- Outer long strip of a heavy vehicle's load deck; 40 a year.
- Datum: middle of its inner edge, on the deck's underside; x along the vehicle, y outward.
- Inner neighbour: the main deck plate, 25 mm thick, along y = 0. Two lifting pockets, 250 mm wide, also touch that line at x = ±1,175.
- End neighbours: cross strips, 25 mm thick, at x = ±1,800. Their top edges already carry the 3 mm visible groove.
- Outside: a cover band whose inner face is at y = 295.
- Below: four wheel seats, each pushing up with as much as 132 kN under the rated load and 196 kN in a shock, shared with the neighbouring plates and beams.
- The deck works as the frame's top flange, so its joints must be as strong as the plate.
- The frame is welded deck down. The top shows, with a neat 3 mm groove at each joint.

The neighbours fix the outline at 3,600 x 295 mm and the top must be flush, so I use plate of the same 25 mm, in S355, cut by laser. What is left to design is the edges.

The joints have to carry as much as the plate, so they are butt welds through the full thickness. The frame lies on its deck while it is welded, so the groove has to open toward the underside. I bevel both ends and the inner edge at 30 degrees, 20 mm deep. With the same bevel on the neighbour that makes a 60 degree V.

On top, the inner edge gets a 3 mm bevel, which leaves a 2 mm root face and leads the grinder to it. The ends have no top bevel, because the cross strips bring theirs. They keep a 5 mm face.

The V from below stops 5 mm under the top, at 2 mm of root and 3 mm of bevel. Even with the root fused, a bevel left open as the groove would leave 22 mm of 25, which is 12% too little. So once the frame is turned over, the root is ground out from the top, about 6 mm deep, into sound weld, and the joint is welded up flush. The groove that shows is then cut into the weld, 3 mm wide but only 0.5 mm deep. That leaves 24.5 mm, and a filler of at least 500 N/mm² tensile strength, against the plate's 470, makes up for the rest: 24.5 x 500 = 12,250 N per mm of joint, against 25 x 470 = 11,750.

The outer edge stays square behind its band.

The part in OpenSCAD (millimetres):

```openscad
// Side strip.

$fn = 96;

WIDTH = 3150;
SEAM_X = 1800;  // the cross strips begin here
DECK_SEAM = 3;  // top bevel: here the root is ground out and welded up flush, then a groove 3 wide and 0.5 deep is cut into the weld
// both edges of a butt joint are bevelled from below, for a V of 60 degrees
DECK_T = 25;
ROOT_FACE = 2;
WELD_BEVEL = 30;
BEVEL_H = DECK_T - DECK_SEAM - ROOT_FACE;
SIDE_SEAM = 1275;
BAND_T = 5;
DECK_Y = WIDTH / 2 - BAND_T;
SIDE_W = DECK_Y - SIDE_SEAM;
eps = 0.01;

// The edges of a rectangle, from the one at x0, each with the metal on its left.
function sides(x0, y0, x1, y1) =
    let (corners = [[x0, y1], [x0, y0], [x1, y0], [x1, y1]])
    [for (i = [0:3]) [corners[i], corners[(i + 1) % 4]]];

BUTT_EDGES = sides(-SEAM_X, 0, SEAM_X, SIDE_W);

// What a butt weld takes off the lower edge from a to b.
module weld_bevel(a, b) {
    along = b - a;
    t = tan(WELD_BEVEL);
    translate([a[0], a[1], 0])
        rotate([0, 0, atan2(along[1], along[0])])
            translate([-eps, 0, 0])
                rotate([90, 0, 90])
                    linear_extrude(norm(along) + 2 * eps)
                        polygon([
                            [-eps, -eps],
                            [(BEVEL_H + eps) * t, -eps],
                            [-eps, BEVEL_H + eps / t]
                        ]);
}

difference() {
    translate([-SEAM_X, 0, 0])
        rotate([90, 0, 90])
            linear_extrude(2 * SEAM_X)
                polygon([
                    [0, 0],
                    [SIDE_W, 0],
                    [SIDE_W, DECK_T],
                    [DECK_SEAM, DECK_T],
                    [0, DECK_T - DECK_SEAM]
                ]);
    for (i = [0:2])
        weld_bevel(BUTT_EDGES[i][0], BUTT_EDGES[i][1]);
}
```
